- Front of a small robot's head: covers the camera and shows a simple owl face.
- Datum: lens axis, and the front face of the camera's bracket.
- Bracket: M3 screws come through it from behind, 29 mm either side of the lens axis, at lens height.
- Lens: 9.4 mm barrel, tip 17.5 mm ahead of the bracket, 78° view.
- The camera's lead loops up to about 27 mm above the axis.
- A rear cap meets the shell 26 mm behind the bracket face. Its M3 screws are at ±34 mm, 18 mm below the axis.
- The head tilts 75° down about an axis 4 mm ahead of the bracket face and 35 mm below the lens. The neck fork there is 45 mm wide, and its front edge is 11 mm ahead of that axis.
- Knock from the front: 50 N.
- Five a year.

A domed shell with bosses and a face would suit moulding, but five a year can't carry a mould. PA12 powder printing gives the same shape, and the owl costs nothing: eyes, brows and beak are sunk 1 mm into a 2.5 mm wall.

The shell is 92 mm wide and 57.5 mm high. The lens tip stops 1.5 mm behind the outer face, so a 10.5 mm hole protects it without cutting into the view.

Two bosses run from the front wall back to the bracket. A 50 N knock between them bends the wall by 50 × 58 / 4 = 725 N mm, about 15 MPa beside the lens hole, which nylon stands. Two blocks at the rear edge take the cap's inserts.

With the head fully down, the front rim would pass the neck fork by 1.9 mm. A step 48 mm wide and 1.5 mm high makes that 3.3 mm.

CAD program (CadQuery, mm):

```python
"""Head shell. Domed front with lens hole and owl face.

It faces -y. y = 0 is 12 mm behind the front face of the camera's bracket, and z = 0 is the lower rim, 25 mm below the lens axis.
Heights among the constants count from the ground, 520 mm below the rim."""

import math
import cadquery as cq

INSERT_D = 4
INSERT_L = 4
HEAD_W, HEAD_FRONT, HEAD_SEAM, HEAD_BACK = 92, -31, 14, 24
HEAD_LOW, HEAD_TOP = 520, 577.5
HEAD_R = (34, 40)                                                 # the arch gets rounder toward the back
HEAD_EDGE, HEAD_WALL, HEAD_RELIEF = 9, 2.5, 1
LENS_Z, LENS_D, EYE_X, EYE_Z, EYE_D, BEAK_Z, BROW_W, LINE_W = 545, 10.5, 20, 548, 13.5, 521, 2.8, 1.6
CHEEK_BAND = (526, 534.5)
CHIN_W, CHIN_H = 48, 1.5                                          # a step in the front rim, over the neck yoke
HEAD_SCREW_X, BACK_SCREW, BOSS_D = 29, (34, 527), 8.4
MOUNT_FRONT = -12


def block(x, y, z):
    """A box between three pairs of limits."""
    return cq.Workplane(origin=(sum(x) / 2, sum(y) / 2, sum(z) / 2)).box(
        abs(x[1] - x[0]), abs(y[1] - y[0]), abs(z[1] - z[0])
    )


def both(width):
    return -width / 2, width / 2


def wall_y(y):
    """Workplane across Y: its axes are x and z, and it looks toward -y."""
    return cq.Workplane("XZ", origin=(0, y, 0))


def arch(inset, y):
    """Outline of the head at y, `inset` under its skin."""
    w = HEAD_W / 2 - inset
    h = HEAD_TOP - HEAD_LOW - inset
    r = HEAD_R[0] + (HEAD_R[1] - HEAD_R[0]) * (y - HEAD_FRONT) / (HEAD_BACK - HEAD_FRONT) - inset
    return (
        wall_y(y)
        .moveTo(-w, 0)
        .lineTo(w, 0)
        .lineTo(w, h - r)
        .tangentArcPoint((w - r, h), relative=False)
        .lineTo(-w + r, h)
        .tangentArcPoint((-w, h - r), relative=False)
        .close()
        .val()
    )


def dome(inset):
    """The head's arched body up to the seam, `inset` under its skin; z = 0 is the lower rim."""
    body = cq.Solid.makeLoft([arch(inset, HEAD_FRONT + inset), arch(inset, HEAD_SEAM)], True)
    return cq.Workplane(obj=body).faces("<Y").edges("not <Z").fillet(HEAD_EDGE - inset)


lens, eye, beak = LENS_Z - HEAD_LOW, (EYE_X, EYE_Z - HEAD_LOW), (0, BEAK_Z - HEAD_LOW)
slope, reach = math.degrees(math.atan2(eye[1] - beak[1], eye[0])), math.dist(eye, beak)

face = wall_y(HEAD_FRONT + HEAD_EDGE)
ring = face.moveTo(*eye).circle(EYE_D / 2 + LINE_W / 2).circle(EYE_D / 2 - LINE_W / 2).extrude(2 * HEAD_EDGE)
brow = (
    wall_y(HEAD_FRONT + HEAD_EDGE)
    .transformed(offset=(*eye, 0), rotate=(0, 0, slope))
    .rect(reach, BROW_W, centered=(False, True))
    .extrude(2 * HEAD_EDGE)
)
line = (
    wall_y(HEAD_FRONT + HEAD_EDGE)
    .transformed(offset=(*beak, 0), rotate=(0, 0, slope))
    .rect(reach + 1, LINE_W, centered=(False, True))
    .extrude(2 * HEAD_EDGE)
)
relief = ring.union(brow).union(line).mirror("YZ", union=True).cut(dome(HEAD_RELIEF))

shell = (
    dome(0)
    .cut(dome(HEAD_WALL))
    .cut(relief)
    .cut(wall_y(HEAD_FRONT).moveTo(0, lens).circle(LENS_D / 2).extrude(-HEAD_WALL))
    .cut(block(both(CHIN_W), (HEAD_FRONT, HEAD_FRONT + HEAD_WALL), (0, CHIN_H)))
)
for side in (-1, 1):
    shell = shell.cut(
        block(
            (side * (HEAD_W / 2 - HEAD_RELIEF), side * HEAD_W),
            (HEAD_FRONT + HEAD_EDGE + 1, HEAD_SEAM),
            [z - HEAD_LOW for z in CHEEK_BAND],
        )
    )

screws = [(-HEAD_SCREW_X, lens), (HEAD_SCREW_X, lens)]
shell = shell.union(
    wall_y(MOUNT_FRONT).pushPoints(screws).circle(BOSS_D / 2).extrude(MOUNT_FRONT - HEAD_FRONT - HEAD_WALL + 1)
).cut(wall_y(MOUNT_FRONT).pushPoints(screws).circle(INSERT_D / 2).extrude(INSERT_L + 2))

x, z = BACK_SCREW[0], BACK_SCREW[1] - HEAD_LOW
for side in (-1, 1):
    shell = shell.union(
        block(
            (side * (x - BOSS_D / 2), side * (HEAD_W / 2 - 2)),
            (HEAD_SEAM - 9, HEAD_SEAM),
            (z - BOSS_D / 2, z + BOSS_D / 2),
        )
    ).cut(wall_y(HEAD_SEAM).moveTo(side * x, z).circle(INSERT_D / 2).extrude(INSERT_L + 2))

result = shell
```
